A racing quadcopter wears a cage over its electronics, and this is the cage's side, two per aircraft and 2,000 a year. Positions are (y rearward from the aircraft's centre, height above the deck), in mm.

The plate's inner face is 13.5 from the centre line; propellers sweep to 19.6. M3 screws hold it to cross-members at (46, 22.5), (-32.5, 36.7), (51, 6.5) and (-47, 6.5). The camera hangs on an M2 screw at (-37, 19), and its 14 mm lens reaches 23 ahead of that, tilting from level to 67 degrees up. Circuit boards 41 wide stand across the plate's plane from y = -18.3 to 18.3, with screw ends 26.2 high at y = ±15.25. Motor wires cross it within 26.5 of the centre at 6 high, narrowing to 24 at 9 high. Nothing may stand above 52. Landing on its back puts about 120 N on each plate.

The boards are wider than the cage, so a plain rectangular side can't work. The plate has to be an arch that stands on the tail and the nose and bridges the boards and wires. An arch with seven openings is quick to rout from flat sheet. I use 2 mm phenolic laminate, which also can't short the boards if it is pushed against them.

The top edge peaks at about 41.6 mm, well above the screw ends. The nose runs forward to about y = -65.5, some 5 mm past the level lens. Above roughly 45 degrees of tilt the lens rim stands slightly proud, and I accept that to keep the cage low. The tail foot rests on the deck. The nose ends 1.5 mm above it, so there the load goes through the screw at (-47, 6.5).

A crescent window and a small arc slot lie round the camera's pivot. Whether the arch takes 120 N needs a drop test.

CAD program (build123d, mm):

```python
"""Side plate."""

import math
from build123d import *

PLATE_T = 2
M3_CLEAR, M2_CLEAR = 3.2, 2.2
SIDE_OUTLINE = [(56, 0, 1), (56, 23.7, 13), (23, 36.2, 110), (-21, 42.6, 200), (-52.5, 40.5, 18), (-61, 26.3, 4), (-67, 23.3, 3.5),
                (-60.5, 13, 30), (-50.5, 1.5, 8), (-27.5, 1.5, 12), (-20.5, 22, 18), (-13, 32.6, 13), (8, 31.9, 80), (45.7, 21.5, 15), (45.7, 0, 1)]
CRESCENT = [(-29, 24.5, 1.2), (-35, 33, 10), (-49.5, 33.5, 10), (-55.5, 21.5, 3), (-46.8, 17, 1), (-47.8, 26.5, 5), (-39, 28.3, 9), (-32, 23.6, 1.2)]
PIVOT = (-37, 19)
ARC_SLOT_R, ARC_SLOT_W, ARC_SLOT_FROM, ARC_SLOT_SPAN = 6.3, 2.2, 175, 95
STANDOFFS = [(46, 22.5), (-32.5, 36.7)]
BLOCK_Y = (51, -47)
BLOCK_AXIS = 6.5
SIDE_HOLES = STANDOFFS + [(y, BLOCK_AXIS) for y in BLOCK_Y]


def outline(corners):
    """A face of straights and tangent arcs through corners (x, y, radius)."""
    points, ends, edges = [Vector(c[0], c[1]) for c in corners], [], []
    for k, point in enumerate(points):
        back, on = (points[k - 1] - point).normalized(), (points[(k + 1) % len(points)] - point).normalized()
        r, half = corners[k][2], math.acos(back.dot(on)) / 2
        ends.append((point + back * r / math.tan(half), point + (back + on).normalized() * r * (1 / math.sin(half) - 1), point + on * r / math.tan(half)))
    for k, (start, middle, end) in enumerate(ends):
        edges.append(Edge.make_line(ends[k - 1][2], start))
        if corners[k][2]:
            edges.append(Edge.make_three_point_arc(start, middle, end))
    face = Face(Wire(edges))
    return face if face.normal_at().Z > 0 else -face


with BuildPart() as plate:
    with BuildSketch():
        add(outline(SIDE_OUTLINE))
        add(outline(CRESCENT), mode=Mode.SUBTRACT)
        SlotArc(Edge.make_circle(ARC_SLOT_R, Plane(origin=PIVOT), ARC_SLOT_FROM, ARC_SLOT_FROM + ARC_SLOT_SPAN), ARC_SLOT_W, mode=Mode.SUBTRACT)
        with Locations(*SIDE_HOLES):
            Circle(M3_CLEAR / 2, mode=Mode.SUBTRACT)
        with Locations(PIVOT):
            Circle(M2_CLEAR / 2, mode=Mode.SUBTRACT)
    extrude(amount=PLATE_T)

result = plate.part
```
